This panel fairs the outer part of a tail spar on an unmanned tilt-rotor craft and holds the servo of the control surface next to it. Measure along the spar from the panel's inner end, and aft from the spar's axis.

- Spar: 45 mm tube, glued in. Cables enter its front at 110, 150 and 220 mm. They run along a line 42 mm ahead of the axis; the third passes the outer end and comes back to enter at 220. The panel slides on from the spar's inner end, over the laid cables and their grommets, which are 19 mm wide and stand 1 mm proud of the tube.
- Inner end: meets a panel of 260 mm nominal chord (255 mm to the blunt edge) and 50 mm thickness, nose 79 mm ahead of the axis. Its fixed part ends 79 mm aft; behind that the control surface turns, 1.5 mm clear of our panel.
- Outer end, at 302 mm: a fairing of the same section is glued on. Its upper half comes off.
- Servo: body 40 × 20 mm, ears 55 mm long and 2.5 mm thick, holes 49 mm apart. Its output lies on the hinge line, 84 mm aft, and 10 mm from the body's aft end. The ears seat at 8.5 mm, facing outward, and the servo must come out through the outer end. Torque is 2 N m, 4 at peak.

Dry outdoor use at 35 m/s. We need 12 a year.

The spar takes the bending, so the panel only has to keep its shape and hold a servo. Twelve a year with a rib inside a closed aerofoil suits powder-printed PA12, filled and painted.

The skin is 1 mm. One solid rib, 7 mm thick, ends at 8.5 mm so that the servo's ears land on it. Under the 2.5 mm ears it gives a 9.5 mm tapping screw its full grip in a 2.2 mm pilot. At 4 N m the screws see about 4/0.049 = 82 N each.

The outer end has a 2 mm wall as a land for the fairing. It is cut open over 55.6 × 20.6 mm, so the servo slides out lengthwise with its ears on. A second opening joins the cable passage to the spar hole.

The spar hole is 45.3 mm, which leaves play for glue. A 30 mm passage runs ahead of it. Between rib and end wall the panel is hollow, so the cables can turn into the spar.

The part in FreeCAD (millimetres):

```python
"""Outer tail panel."""

import math
import FreeCAD as App
import Part
from FreeCAD import Vector

BOND = 0.1
TUBE_PLAY = 0.3
SHELL = 1
WING_ARCS, WING_FLAT, WING_NOSE = [(18, 52), (85, 24), (260, 24.5)], 1, 103
WING_CHORD = 340
WING_THICK = 79
SURFACE_L = 372
SURFACE_GAP = 1.5
SERVO_SET_BACK = 11  # from the panel's inner end to the outer face of the servo's ears
BAY_L = SURFACE_L + 2 * SURFACE_GAP
TAIL_CHORD, TAIL_THICK = 260, 50
TAIL_ROOT_S, TAIL_ELBOW_S = 175, 852
TAIL_SPAR = (45, 1.5)
TAIL_DUCT_U, TAIL_DUCT_D, RUDDER_U = -42, 30, 84
SERVO_L = 40
SERVO_W = 20
SERVO_AX = 10
SERVO_EARS = 55
EAR_T = 2.5
SERVO_HOLES = (-34.5, 14.5)
PILOT = 2.2
Z = Vector(0, 0, 1)


def polar(r, angle):
    return Vector(r * math.cos(math.radians(angle)), r * math.sin(math.radians(angle)), 0)


def arch(points):
    """A face under a smooth curve, closed by a straight line."""
    curve = Part.BSplineCurve()
    curve.interpolate(Points=points, Parameters=[float(k) for k in range(len(points))])
    return Part.Face(Part.Wire([curve.toShape(), Part.makeLine(points[-1], points[0])]))


def block(xs, ys, zs):
    return Part.makeBox(xs[1] - xs[0], ys[1] - ys[0], zs[1] - zs[0], Vector(xs[0], ys[0], zs[0]))


def boss(d, zs, x=0, y=0):
    return Part.makeCylinder(d / 2, zs[1] - zs[0], Vector(x, y, zs[0]))


def foil(chord=WING_CHORD, thick=WING_THICK, wall=0, edge=0.7):
    """Points on one side of the wing's section, from nose to tail, stretched to that chord and thickness and inside by wall."""
    ku, kv = chord / WING_CHORD, thick / WING_THICK
    at, heading = Vector(-WING_NOSE, 0, 0), 90
    marks = [(at, heading)]
    for (radius, angle), count in zip(WING_ARCS, (4, 3, 4)):
        centre = at + polar(WING_FLAT, heading) - polar(radius, heading + 90)
        for k in range(1, count + 1):
            turn = heading - angle * (k / count) ** 1.25
            at = centre + polar(radius, turn + 90)
            marks.append((at, turn))
        heading -= angle
    points = []
    for at, turn in marks:
        along = polar(1, turn)
        inward = Vector(along.y * kv, -along.x * ku, 0).normalize()
        points.append(Vector(at.x * ku, at.y * kv, 0) + inward * wall)
    last = points[-1]
    end = Vector(last.x + (last.y - edge) * ku / kv / math.tan(math.radians(-heading)), edge, 0)
    return points + [last + (end - last) * f for f in (0.2, 0.44, 0.71, 1)]


def tail_section(z, wall=0):
    side = foil(TAIL_CHORD, TAIL_THICK, wall)
    upper = [Vector(p.x, p.y, z) for p in side]
    lower = [Vector(p.x, -p.y, z) for p in side]
    return arch(upper[::-1] + lower[1:])


length, rib = TAIL_ELBOW_S - TAIL_ROOT_S - BAY_L - BOND, (SERVO_SET_BACK - EAR_T - 7, SERVO_SET_BACK - EAR_T)
servo_u = RUDDER_U + SERVO_AX - SERVO_L / 2
servo_v = (-SERVO_W / 2 - 0.3, SERVO_W / 2 + 0.3)

panel = tail_section(0).extrude(Z * length)
for z0, z1 in ((0, rib[0]), (rib[1], length - 2)):
    panel = panel.cut(tail_section(z0, SHELL).extrude(Z * (z1 - z0)))

# the spar's bore has its seam on the side that the cable way opens
panel = panel.cut(boss(TAIL_SPAR[0] + TUBE_PLAY, (0, length)).rotated(Vector(0, 0, 0), Z, 180))
panel = panel.cut(boss(TAIL_DUCT_D, (0, length), TAIL_DUCT_U))

for us in ((TAIL_DUCT_U, 0), (servo_u - SERVO_EARS / 2 - 0.3, servo_u + SERVO_EARS / 2 + 0.3)):  # ways for the laid cables and for the servo
    panel = panel.cut(block(us, servo_v, (length - 2, length)))

# servo seat
panel = panel.cut(block((RUDDER_U + SERVO_AX - SERVO_L - 0.3, RUDDER_U + SERVO_AX + 0.3), servo_v, rib))
for x in SERVO_HOLES:
    panel = panel.cut(boss(PILOT, rib, RUDDER_U + x))

result = panel
Part.show(result)
```
